In a welding robot's wire feeder, 1.2 mm steel wire arrives through a plastic liner and must be aimed into the groove of the feed roll. Datum: the entry face of the feeder's frame, on the wire's line; distances in the wire's direction, mm.

- Frame wall: insulating laminate, 11 thick, with an M6 thread through it on the wire's line.
- Liner: 4 outside, 2 inside, ending at the entry side.
- Shield: painted sheet steel over the liner and the entry side, taken off to reach the guide.
- Rolls: the wire is gripped at 34, between a 40 mm feed roll below and a 30 mm roll above.
- The wire runs at up to 21 m/min and carries welding voltage.
- It must not be scored or catch on an edge when a new spool is threaded.
- Changed by hand as a wear part. 1,500 a year for new machines.

The guide should come as near the rolls as their curves allow. I end its nose at 22 mm, 12 mm before the grip. There the feed roll's surface lies 20 − √(20² − 12²) = 4 mm below the wire, and the nose, tapered to 3.2 mm across, clears the roll by √(12² + 18.4²) − 20 = 2 mm.

The part is turned from brass rod, which is softer than the steel wire and does not score it. An M6 stem runs through the frame's thread, and a 12 mm round head, 6 mm thick, seats on the entry face and can be turned by hand. Right up to the head a thread can't be cut to full depth, and its last turn or two would jam the head 1 to 2 mm short of the face. So the stem has a neck beside the head, 2 mm long and 4.4 mm across, which is below the thread's 4.8 mm root. That leaves 9 mm of thread in the wall, and 1.2 mm of brass round the bore.

A 4.1 mm socket, 4 mm deep in the head, takes the liner's end. The bore beyond is 2 mm, the same as the liner's, but the liner has 0.1 mm of play in the socket and can sit 0.05 mm off the bore, or more with the tube's own tolerance. On a sharp mouth a new wire's cut end could catch there. So the mouth is a 60 degree cone, 3 mm across at the socket's floor, which leads the wire in from up to 0.5 mm off the bore; the liner still seats on the ring outside it. The laminate insulates the live guide from the rest of the feeder, so it needs no sleeve of its own. The head is bare brass at welding voltage, though: the welding source is switched off before the shield is taken off and the guide changed.

The part in build123d (millimetres):

```python
"""Wire guide. Takes the liner's end, and aims the wire at the feed roll's groove.
z = 0 is the frame's entry face, and z runs against the wire: the nose is at z = -22."""

from dataclasses import dataclass
from build123d import *

def back(x, y=0, z=0):
    return Plane((x, y, z), (0, 1, 0), (-1, 0, 0))


CENTRE = ((0, 0),)


@dataclass(frozen=True)
class Bore:
    """Round holes that go into a face, with a lead-in chamfer."""
    face: Plane
    d: float
    depth: float
    lead: float = 0
    spots: tuple = CENTRE


FRAME_FROM = 20
ENTRY_TO = 31
LINER, GUIDE_NOSE = (2, 4), 42  # the liner's bore and outside; the nose's place along the wire, where the frame's entry face is at 20


def outline(face, points, corner=0):
    turning = sum(a[0] * b[1] - a[1] * b[0] for a, b in zip(points, [*points[1:], points[0]]))
    with BuildSketch(face) as sketch:
        Polygon(*(points if turning > 0 else points[::-1]), align=None)
        if corner:
            fillet(sketch.vertices(), corner)
    return sketch.sketch


def steps(start, sizes, edge=0.5, inside=False):
    """The (radius, z) line along stepped diameters, each given with its end; outer corners are chamfered, and the step down from a fit is a cone."""
    way, line, z = -1 if inside else 1, [], start
    for k, (d, end) in enumerate(sizes):
        before = d and (k == 0 or way * (d - sizes[k - 1][0]) > 2 * edge)
        after = d and (k == len(sizes) - 1 or way * (d - sizes[k + 1][0]) > 2 * edge)
        line += [(d / 2 - way * edge, z), (d / 2, z + edge)] if before and edge else [(d / 2, z)]
        line += [(d / 2, end - edge), (d / 2 - way * edge, end)] if after and edge else [(d / 2, end)]
        if k + 1 < len(sizes) and 0 < way * (d - sizes[k + 1][0]) < 0.3:
            line[-1] = (d / 2, end - 1)
        z = end
    return line


def bores(start, sizes, edge=0.5):
    return steps(start, sizes, edge, inside=True)


def turned(outside, inside=None, mode=Mode.ADD):
    """A body of revolution about z between two (radius, z) lines."""
    inside = inside or [(0, outside[0][1]), (0, outside[-1][1])]
    revolve(outline(Plane.XZ, [*outside, *inside[::-1]]), Axis.Z, mode=mode)


GUIDE_THREAD = Bore(back(FRAME_FROM), 6, ENTRY_TO - FRAME_FROM)
GUIDE_HEAD, LINER_SOCKET = 6, 4
GUIDE_NECK = (4.4, 2)  # across, and length: the thread ends in it, so that the head seats
GUIDE_MOUTH = 3  # across the 60 degree cone at the socket's floor, which leads the wire in
SOCKET_FLOOR = GUIDE_HEAD - LINER_SOCKET
MOUTH_END = SOCKET_FLOOR - (GUIDE_MOUTH - LINER[0]) / 2 * 3 ** 0.5
WIRE_GUIDE = ([(1.6, FRAME_FROM - GUIDE_NOSE), (2.3, -GUIDE_THREAD.depth - 1),
               *steps(-GUIDE_THREAD.depth - 0.5, [(GUIDE_THREAD.d, -GUIDE_NECK[1]), (GUIDE_NECK[0], 0), (12, GUIDE_HEAD)])],
              [*bores(FRAME_FROM - GUIDE_NOSE, [(LINER[0], MOUTH_END)], 0), (GUIDE_MOUTH / 2, SOCKET_FLOOR), *bores(SOCKET_FLOOR, [(LINER[1] + 0.1, GUIDE_HEAD)], 0)])

with BuildPart() as guide_tube:
    turned(*WIRE_GUIDE)

result = guide_tube.part
```
